Two of the four propellers on a palm-sized quadcopter turn anticlockwise, seen from above. Design that one, for 400,000 a year.

It sits on an acetal stem whose top is the datum. The stem is 3.1 mm across there and widens downward at 0.6 degrees a side. From -3.7 to the top it has a flat 1.3 mm from the axis. In its top is a 1.1 mm pilot for a 1.4 x 4 mm screw with a 2.7 mm head. The arm's roof below reaches -4.0, with a 5.6 mm hole round the stem. Under the roof the stem grows from a gear wheel, whose top is at -7.5. Some 34 mm from the axis the fuselage rises to about -2. All four stems are alike, so the clockwise propellers fit them too.

It should lift 0.14 N at 10,400 rpm for about 1.1 mN m, and 0.21 N at 12,800. The nearest rotor axis is 83 mm away, with a propeller of the same diameter. Nothing may rise above +8. The blades will strike furniture and people, and service staff must be able to change them.

Blades that hit things should bend and not splinter, so the propeller is moulded in polypropylene.

Two blades reach a diameter of 69.5 mm and leave 13.5 mm to the next disc. The chord is widest, 12.4 mm in plan, at 9 mm radius, where the blade is pitched 23 degrees. It narrows to 6 mm and 16 degrees near the tip, since the air there is met faster. The leading edge is the higher one and faces anticlockwise. Lift and torque are estimates, to be tested.

Blades are about 0.83 mm thick at the widest chord and 0.77 near the tip. One weighs some 0.19 g centred at 17 mm, so at 12,800 rpm it pulls with 6 N. Over about 4 mm² at the hub that is 1.5 MPa.

The bore copies the stem and its flat with 0.04 mm of play, so the flat drives and the screw only holds. The screw clamps a floor 1.1 mm thick, and its head lies deep in a 2.9 mm well.

Without a mark this part is easily taken for the clockwise propeller, which fits the same stem. On the wrong stem it pushes down, and the quadcopter tips over at take-off. So each blade has a raised letter A, 2 mm high and 0.2 mm proud, on its upper face at the widest chord. The clockwise propeller has none. The one with the A goes on the front right and rear left arms, which the service instructions must show.

The model, in build123d:

```python
"""Anticlockwise propeller. z points up; the stem's top, the brief's datum, is at z = 30.5."""

import math
from bisect import bisect
from functools import cache
from itertools import accumulate
from build123d import *

DRAFT = 0.6
WHEEL_Z, WHEEL_W = 21.4, 1.6
STEM_D, STEM_TOP, STEM_FLAT, FLAT_Z = 3.2, 30.5, 1.3, 26.8
HUB_D, HUB_FOOT, HUB_WAIST, HUB_TOP, WELL_D = 4.8, 25.3, 32, 36, 2.9
CROWN_L, CROWN_W, CROWN_Z = 6, 4, 35.3  # the hub flares across the blades; over them it stays straight
HUB_FLOOR = 1.1
BLADE = [
    (1.7, 1.5, 34.1, -1.4, 31.7, 0.1, 1.2),
    (4.5, 3.8, 34.1, -3.9, 30.3, 0.4, 1.05),
    (7.3, 5.2, 34, -6.2, 29, 0.6, 0.95),
    (9.3, 5.3, 33.9, -7.1, 28.6, 0.7, 0.9),
    (11, 5.2, 33.9, -6.9, 28.8, 0.7, 0.9),
    (20, 4.2, 33.8, -5.2, 30.2, 0.55, 0.85),
    (31, 3, 33.7, -3.1, 31.9, 0.35, 0.8),
    (33, 2.8, 33.7, -2.7, 32.2, 0.3, 0.8),
    (34.1, 2.5, 33.7, -2.4, 32.4, 0.25, 0.8),
    (34.7, 1.8, 33.6, -1.7, 32.6, 0.15, 0.75),
]
CLEAR_D = 1.6
MARK_R, MARK_LIFT = 9, 0.22  # the letter on each blade; the face slopes, so this lift leaves it 0.2 proud
SLOPE = math.tan(math.radians(DRAFT))


def level(z):
    return Plane.XY.offset(z)


def between(rows, t):
    """The row at t (0 to 1) on smooth curves through the given rows."""
    steps = [math.hypot(b[0] - a[0], b[1] - a[1]) for a, b in zip(rows, rows[1:])]
    rates = [[(v - u) / h for u, v in zip(a, b)] for a, b, h in zip(rows, rows[1:], steps)]
    slopes = [rates[0], *([(p * k + q * h) / (h + k) for p, q in zip(a, b)] for a, b, h, k in zip(rates, rates[1:], steps, steps[1:])), rates[-1]]
    run = [0, *accumulate(steps)]
    k = min(max(bisect(run, t * run[-1]) - 1, 0), len(steps) - 1)
    h, s = steps[k], (t * run[-1] - run[k]) / steps[k]
    return [(1 + 2 * s) * (1 - s) ** 2 * a + s * (1 - s) ** 2 * h * p + s * s * (3 - 2 * s) * b + s * s * (s - 1) * h * q for a, b, p, q in zip(rows[k], rows[k + 1], slopes[k], slopes[k + 1])]


def lofted(point, rings, spokes, depth=0, span=(0, 1)):
    """The smooth solid through point(t, turn), or the one that lies depth under its surface."""

    def sunk(t, turn):
        normal = (point(t + 0.004, turn) - point(t - 0.004, turn)).cross(point(t, turn + 0.02) - point(t, turn - 0.02))
        return point(t, turn) - normal.normalized() * depth

    sections = []
    for i in range(rings):
        t = span[0] + (span[1] - span[0]) * i / (rings - 1)
        points = [sunk(t, math.tau * ((k + 1) / spokes - 0.25)) for k in range(spokes)]
        if i in (0, rings - 1):  # the ends are flat
            a, b, c = (point(t, turn) for turn in (0, 2, 4))
            normal, middle = (b - a).cross(c - a).normalized(), sum(points, Vector()) / spokes
            points = [p - normal * (p - middle).dot(normal) for p in points]
        sections.append(Wire([Edge.make_spline(points, periodic=True, parameters=list(range(spokes + 1)))]))
    return Solid.make_loft(sections)


def post(d, crest, root, draft=DRAFT):
    """A drafted boss or core pin on the z axis, d across at its crest."""
    radii = (d / 2, d / 2 + math.tan(math.radians(draft)) * abs(root - crest))
    return Solid.make_cone(*(radii if crest < root else radii[::-1]), abs(root - crest), level(min(crest, root)).rotated((0, 0, 30)))


def stem(play):
    """The wheel's stem with its flat, or with play the propeller's bore."""
    with BuildPart() as part:
        add(post(STEM_D - 0.1 + 2 * play, STEM_TOP, WHEEL_Z + WHEEL_W))
        with Locations((0, STEM_FLAT + play, FLAT_Z + 4 * play)):
            Box(STEM_D + 1, 1, STEM_TOP, align=(Align.CENTER, Align.MIN, Align.MIN), mode=Mode.SUBTRACT)
    return part.part


def camber_point(row, across, hand):
    """The blade's mean surface, from the trailing edge (across = -1) to the leading edge (1)."""
    radius, lead, lead_z, trail, trail_z, camber, _ = row
    share = (across + 1) / 2
    return Vector(radius, -hand * (trail + (lead - trail) * share), trail_z + (lead_z - trail_z) * share + camber * (1 - across * across))


def letter_a(blade):
    """A raised A on the blade's upper face, its top outward; it tells this propeller from the clockwise one."""
    with BuildPart() as part:
        with BuildSketch(level(HUB_FOOT)), Locations((MARK_R, 0)):
            Polygon((-1, -1), (1, -0.2), (1, 0.2), (-1, 1), (-1, 0.55), (-0.55, 0.38), (-0.55, -0.38), (-1, -0.55), align=None)
            Polygon((-0.2, -0.25), (0.45, 0), (-0.2, 0.25), align=None, mode=Mode.SUBTRACT)
        extrude(amount=HUB_TOP - HUB_FOOT)
        add(Pos(0, 0, MARK_LIFT) * blade, mode=Mode.INTERSECT)
    return part.part


def propeller(hand):
    def point(t, turn):
        row, rise = between(BLADE, t), math.sin(turn)
        return camber_point(row, math.cos(turn), hand) + Vector(0, 0, row[6] / 2 * rise * (1.4 - 0.4 * rise * rise))

    blade = lofted(point, 40, 16)
    marked = [blade, letter_a(blade)] if hand < 0 else [blade]
    with BuildPart() as prop:
        add([post(HUB_D - 2 * SLOPE * abs(z - HUB_WAIST), z, HUB_WAIST) for z in (HUB_FOOT, HUB_TOP)])
        fillet(prop.edges().sort_by(Axis.Z)[-1], 0.6)
        with BuildPart(mode=Mode.ADD):  # the crown
            for z, share in ((HUB_WAIST, 0.75), (CROWN_Z, 1), (CROWN_Z + 0.35, 0.93), (HUB_TOP - 0.05, 0.65)):
                with BuildSketch(level(z)):
                    Ellipse(share * CROWN_L / 2, share * CROWN_W / 2, rotation=90)
            loft(ruled=True)
        with PolarLocations(0, 2):
            add(marked)
        add(stem(0.04), mode=Mode.SUBTRACT)
        add(post(WELL_D, STEM_TOP + HUB_FLOOR, HUB_TOP), mode=Mode.SUBTRACT)
        with Locations((0, 0, HUB_TOP)):
            Hole(CLEAR_D / 2)
    return prop.part


@cache
def make_anticlockwise_propeller():
    return propeller(-1)


result = make_anticlockwise_propeller()
```
